- Carries the lower run of a cable chain, which lies and rolls on it beside a scanner's base. 30 a year.
- Datum: the chain's centre line, and the front edge of the bracket that carries the tray.
- Bracket: flat top, 68 mm front to back, with three M3 threads 28.5 mm right of the centre line, at 8, 34 and 60 mm.
- Chain: 48 mm wide. Its fixed end takes two M3 screws at ±15.5 mm, 77 mm back.
- Cable clamp behind it: two M3 screws at ±16 mm, 109.5 mm back.
- The chain's straight run reaches 107 mm in front of the bracket at full travel.
- A hand may rest on the front end with 20 N.
- To the right, the bracket turns upward 45 mm from the centre line.

The run to be carried goes from the clamp to 107 mm in front of the bracket, so the tray is 242 mm long and hangs 118 mm out at the front. As a flat 1.5 mm strip it would sag nearly 3 mm under a 20 N hand. Folding up two sides, 15 mm high inside, cuts that to about 0.02 mm and keeps the chain in its lane.

It is 65 mm wide inside and sits off centre: 4.5 mm beside the chain on the left and 12.5 mm on the right, where the three bracket screws pass beside the links and not under them.

A thread in 1.5 mm sheet would have three turns, so chain and clamp screw into clinch nuts in four 4.2 mm holes. These lie behind the bracket, where the nuts have room underneath. The walls' top corners are rounded to 6 mm. Nothing is fastened in front of the bracket, so the tray has no holes there. Galvanised steel, laser cut and folded, needs no finish afterwards, only broken edges.

The model, in OpenSCAD:

```openscad
// Y chain tray. The chain's centre line lies at x = -204, the bracket's front edge at y = -12 and its top at z = 0; the front is toward -y.

$fn = 96;
eps = 0.01;

SIDES = [-1, 1];
CLEARANCE_M3 = 3.4;
CLINCH_HOLE = 4.2;  // M3 self-clinching nut

Y_CHAIN_PITCH = 25;
Y_CHAIN_WIDTH = 48;
TRAY_T = 1.5;
TRAY_WALL = 15;
TRAY_CORNER = 6;
Y_TRAY_XS = [-234, -166];
Y_TRAY_YS = [-130, 112];
Y_CHAIN_X = -204;
Y_CHAIN_START = 77.5;
Y_TRAY_SCREWS = [for (y = [-4, 22, 48]) [-175.5, y]];
CLAMP_SCREW = 16;
CLAMP_GAP = 20;

// The screws of the chain's fixed end, then those of its clamp
Y_FIXED = [
    for (s = SIDES) [Y_CHAIN_X + s * (Y_CHAIN_WIDTH / 2 - 8.5), Y_CHAIN_START - Y_CHAIN_PITCH / 2],
    for (s = SIDES) [Y_CHAIN_X + s * CLAMP_SCREW, Y_CHAIN_START + CLAMP_GAP]
];

left = Y_TRAY_XS[0];
width = Y_TRAY_XS[1] - left;
front = Y_TRAY_YS[0];
back = Y_TRAY_YS[1];
top = TRAY_T + TRAY_WALL;

module rounded(size, r) {
    offset(r = r) offset(delta = -r) square(size);
}

module drilled(points, d, depth) {
    for (p = points)
        translate([p[0], p[1], -eps])
            cylinder(d = d, h = depth + 2 * eps);
}

// Section of bent sheet, with an inner radius of t; its upper part is trimmed by the side outline
module bent(t) {
    difference() {
        rounded([width, 2 * top], 2 * t);
        translate([t, t]) rounded([width - 2 * t, 2 * top - 2 * t], t);
    }
}

// Seen from the side, with the walls' upper corners rounded
module side_outline() {
    translate([front, -top]) rounded([back - front, 2 * top], TRAY_CORNER);
}

difference() {
    intersection() {
        translate([left, back + eps, 0])
            rotate([90, 0, 0])
                linear_extrude(back - front + 2 * eps) bent(TRAY_T);
        translate([left - eps, 0, 0])
            rotate([90, 0, 90])
                linear_extrude(width + 2 * eps) side_outline();
    }
    drilled(Y_TRAY_SCREWS, CLEARANCE_M3, TRAY_T);
    drilled(Y_FIXED, CLINCH_HOLE, TRAY_T);
}
```
